Between the two mechanism housings of a 400 V transfer switch, a frame must hold them 12 mm apart, give room to the gear on the main shaft, and feed no fire from the arcing poles beside it. Measured from the shaft's axis at mid-height, each housing is 43 wide (x) and 92 long (y), and enters the frame with tongues 16 wide and 2 high that end at y = ±45.7, with ears 21 wide that end at y = ±43.9; M4 tie rods run along x at y = ±38.5 and clamp the frame between neighbours at x = ±21.5. The gear is 39 across its tips and 8 thick, an equal idler centred at x = -36 meshes with it through the left side, and 10,000 frames are needed a year.

The frame spaces two housings, keys them together and lets two gears meet inside it. It is moulded in PA6-GF30 V0, which resists flame beside the poles.

- **Web:** a 2 mm web at mid-height has open cells above and below, so both mould halves draw away from it.
- **Gear opening:** 40.2 at the faces leaves 0.6 round the tips. The width is fixed at 43, so the side wall thins to about 1.4 there.
- **Idler window:** where the idler crosses the left face it is 2 x √(19.5² - 14.5²) = 26 wide. The window is 30 x 9 for its 8 mm teeth.
- **Ends:** open channels take the tie rods and the tongues' ears. Notches 16.2 wide and 2.1 deep in the 2 mm end walls take the tongues. Notch and ears together fix the housings both ways.
- **Rod holes:** 4.3 through the side walls.

The model, in CadQuery:

```python
"""Mechanism spacer."""

from math import radians, tan
import cadquery as cq

DRAFT = 0.5
WALL, RIB = 2, 1.2
CORNER_R = 0.8
ROOT_R = 0.5
PLAY = 0.1
M4_HOLE = 4.3
HALF_D = 46
SPACER_H = 12
TONGUE_H = 2
ROD_Y = 38.5
ROD_CHANNEL = 4.3  # from a rod to the spacer's first rib
MECH_W, MECH_TONGUE_W = 43, 16
IDLER_WINDOW = (30, 9)
COARSE = 1.5
SHAFT_TEETH = 24


def spacer_frame(width, tongue, cells):
    """The dark frame between the housings: cells on both sides of a web, open channels for the tie rods, and seats for the housings' tongues."""
    top, inside, rib = SPACER_H / 2, width - 2 * (WALL - PLAY), ROD_Y - ROD_CHANNEL
    pitch = (2 * rib - RIB) / cells
    channel_end = HALF_D - WALL
    channel_y = (rib + channel_end) / 2

    channel = cq.Sketch().rect(inside, channel_end - rib).vertices().fillet(CORNER_R)
    half = cq.Workplane("XY").rect(width, 2 * HALF_D).extrude(top, taper=DRAFT)
    for y in (-channel_y, channel_y):
        half = half.cut(
            cq.Workplane("XY", origin=(0, y, top)).placeSketch(channel).extrude(-top, taper=DRAFT)
        )

    pocket = (
        cq.Workplane("XY", origin=(0, 0, top))
        .rect(inside, pitch - RIB)
        .extrude(-(top - WALL / 2), taper=DRAFT)
        .edges("not >Z")
        .fillet(ROOT_R)
    )
    for i in range(cells):
        half = half.cut(pocket.translate((0, (i - (cells - 1) / 2) * pitch, 0)))

    seats = (
        cq.Workplane("XY", origin=(0, 0, top - TONGUE_H - PLAY))
        .rarray(1, HALF_D + ROD_Y, 1, 2)
        .rect(tongue + 2 * PLAY, HALF_D - ROD_Y)
        .extrude(TONGUE_H + PLAY)
    )
    rods = (
        cq.Workplane("YZ")
        .pushPoints([(-ROD_Y, 0), (ROD_Y, 0)])
        .circle(M4_HOLE / 2)
        .extrude(width / 2, both=True)
    )
    return half.cut(seats).mirror("XY", union=True).cut(rods)


shaft_r = (COARSE * (SHAFT_TEETH + 2) + RIB) / 2
waist_r = shaft_r - SPACER_H / 2 * tan(radians(DRAFT))
shaft = (
    cq.Workplane("XZ")
    .polyline([
        (0, -SPACER_H / 2),
        (shaft_r, -SPACER_H / 2),
        (waist_r, 0),
        (shaft_r, SPACER_H / 2),
        (0, SPACER_H / 2),
    ])
    .close()
    .revolve(360, (0, 0), (0, 1))
)
# the idler reaches in here
window = cq.Workplane("XY").box(MECH_W / 2, *IDLER_WINDOW).translate((-MECH_W / 4, 0, 0))

result = spacer_frame(MECH_W, MECH_TONGUE_W, 1).cut(shaft).cut(window)
```
